The flight cell of a small quadcopter lies on two hoops and needs something above it that holds it by pressure alone. The cell is 17 mm wide and 6.8 mm thick, weighs 8.2 g, and slides in and out lengthwise by hand.

Above it is a pocket, open downward, 18.2 mm across the craft and 10.7 mm along it. Its ceiling is 3.3 mm above the cell, and its walls reach 1.8 mm down from the ceiling. Four small claws stand out from the front and rear walls, 1.1 mm below the ceiling, and may bite into your part.

Press the cell down with about 10 N. An old cell swells by up to 0.7 mm and must still go in. The cell goes in and comes out at the rear, so its edge runs against the part's rear end only, on the way in. One per craft, 20,000 a year.

A spring that tolerates a swelling cell should be soft and thick, so I use foam. A 5 mm strip in the 3.3 mm gap is squeezed by 1.7 mm, or 34%. With a cell swollen by 0.7 mm it is 48%. I estimate 10 N at the first figure, to be tested on the chosen foam.

The strip is self-adhesive on top and is cut to 18.5 mm lengths. At 18.5 x 11 mm it is slightly larger than the pocket, so it sits tight, and the claws bite into its straight sides.

Both lower edges are bevelled by 2.2 mm. The bevel begins 0.5 mm above the cell's top, so a cell that has swollen by less than 0.5 mm meets a ramp and not an upright face as it goes in. As it comes out, no edge runs against the strip; the front bevel is there so that the strip can be fitted either way round. At 0.7 mm of swelling the last 0.2 mm is upright, so how such a cell enters is to be tested.

The model, in build123d:

```python
"""Cell pad."""

from build123d import *

PAD_W, PAD_L, PAD_T, PAD_RAMP = 18.5, 11, 5, 2.2


def cell_pad_section():
    """Corners of the strip's section; its adhesive face is on top."""
    return [(PAD_L / 2, PAD_T), (-PAD_L / 2, PAD_T), (-PAD_L / 2, PAD_RAMP), (PAD_RAMP - PAD_L / 2, 0), (PAD_L / 2 - PAD_RAMP, 0), (PAD_L / 2, PAD_RAMP)]


with BuildPart() as foam:
    with BuildSketch(Plane.YZ):
        Polygon(*cell_pad_section(), align=None)
    extrude(amount=PAD_W / 2, both=True)

result = foam.part
```
